For the first gear stage behind a skate's gearmotor:

- Datum: the gearbox's flange face; distances run outwards along its axis.
- Gearbox output: a splined hub 6 x 28 x 34 mm (ISO 14), mouth at 8 mm, 25 mm deep, the tips of its splines eased to 29 mm across. It may take torque only, no side force.
- Driven gear: 38 teeth, module 3, 20 degrees, 87 mm from the axis, teeth from 11.5 to 33.5 mm.
- A fixed journal of 30 mm lies on the axis from 14 to 34 mm and ends in a flange at 34 mm. A needle bearing 30 x 37 x 20 mm runs on it.
- The piece goes in through a 70 mm bore in the plate at 0 to 10 mm.
- Torque: 260 N m rated, 450 N m peak, both ways, at up to 64 rpm.
- Greased. 600 a year.

With 38 teeth at 87 mm, the pinion has 20 teeth of module 3. Their tips reach 66 mm, so it passes the 70 mm bore.

At peak the teeth push with 450 / 0.030 / cos 20° = 16 kN, which the gearbox may not feel. The pinion is therefore bored 20.5 mm deep for the needle bearing, right under the teeth. The force goes straight to the journal, and 7.8 mm of steel remain below the tooth roots.

The shank only has to turn. Its splines are 6.85 mm wide and 33.6 mm across, loose in the hub so that it floats. The roots are milled round on a 25 mm core, where the torque gives 450,000 / 3,068 = 147 MPa of shear. A 46 mm hub, 3 mm thick, joins shank and teeth and stops 0.5 mm from the gearbox. The teeth end 0.5 mm from the journal's flange, so the pinion can't wander. It is 16MnCr5, hobbed and case-hardened, and the bearing seat is ground.

The model, in CadQuery:

```python
"""Motor pinion. A needle bearing under its teeth passes their force, 16 kN at peak, to the journal. Its shank floats in the gearbox, which gives torque only.

z runs outwards from the teeth's inner end, which lies 11.5 mm out from the gearbox's flange face."""

import math
import cadquery as cq

MODULE = 3
FACE = 22
BACKLASH = 0.15
PINION_TEETH = 20
SPLINES = 6
SPLINE_OD = 34
SPLINE_W = 7
SPLINE_L = 24
SPLINE_PLAY = 0.15
SHANK_D, SHANK_ROOT_D, SHANK_FILLET = 33.6, 25, 3.2  # the splines' roots are milled round, below the standard's
PINION_HUB_D, PINION_HUB_L = 46, 3
PINION_BEARING_OD = 37
PINION_SEAT = 20.5


def polar(radius, angles):
    return [(radius * math.cos(math.radians(a)), radius * math.sin(math.radians(a))) for a in angles]


def tip_d(teeth):
    return MODULE * (teeth + 2)


def spur(teeth):
    """Outline of a 20 degree involute gear, with a tooth on +x."""
    pitch_r = MODULE * teeth / 2
    base_r, tip_r, root_r = pitch_r * math.cos(math.radians(20)), tip_d(teeth) / 2, pitch_r - 1.25 * MODULE

    def half_tooth(r):
        involute = lambda a: math.tan(a) - a
        return math.degrees((math.pi * MODULE / 2 - BACKLASH) / (2 * pitch_r) + involute(math.radians(20)) - involute(math.acos(min(base_r / r, 1))))

    radii = [root_r + (tip_r - root_r) * k / 6 for k in range(7)]
    outline = cq.Workplane("XY")
    for k in range(teeth):
        middle, step = k * 360 / teeth, 360 / teeth
        rising = [polar(r, [middle - half_tooth(r)])[0] for r in radii]
        falling = [polar(r, [middle + half_tooth(r)])[0] for r in radii[::-1]]
        outline = (
            outline.spline(rising)
            .threePointArc(polar(tip_r, [middle])[0], falling[0])
            .spline(falling)
            .threePointArc(*polar(root_r, [middle + step / 2, middle + step - half_tooth(root_r)]))
        )
    return outline.close()


def splines(root, outside, width, corner, length):
    """A splined bar from z = 0 to length, with its root corners rounded."""
    bar = cq.Workplane("XY").circle(root / 2).extrude(length)
    key = cq.Workplane("XY").rect(outside, width, centered=(False, True)).extrude(length)
    for k in range(SPLINES):
        bar = bar.union(key.rotate((0, 0, 0), (0, 0, 1), k * 360 / SPLINES))
    return (
        bar.edges("|Z")
        .filter(lambda e: math.hypot(e.Center().x, e.Center().y) < root / 2 + 0.01)
        .fillet(corner)
    )


PINION_BORE, SHANK_END = PINION_BEARING_OD - 0.02, -PINION_HUB_L - SPLINE_L

shank = (
    cq.Workplane("XY", origin=(0, 0, SHANK_END))
    .circle(SHANK_D / 2)
    .extrude(SPLINE_L)
    .faces("<Z")
    .chamfer(1)
    .intersect(splines(SHANK_ROOT_D, SPLINE_OD, SPLINE_W - SPLINE_PLAY, SHANK_FILLET, SHANK_END))
)
hub = cq.Workplane("XY").circle(PINION_HUB_D / 2).extrude(-PINION_HUB_L)

result = (
    spur(PINION_TEETH)
    .extrude(FACE)
    .union(hub)
    .union(shank)
    .faces(">Z")
    .workplane(origin=(0, 0, FACE))
    .hole(PINION_BORE, PINION_SEAT)  # HK 3020 bearing seat
    .faces(">Z")
    .edges(cq.selectors.RadiusNthSelector(0))
    .chamfer(0.5)
)
```
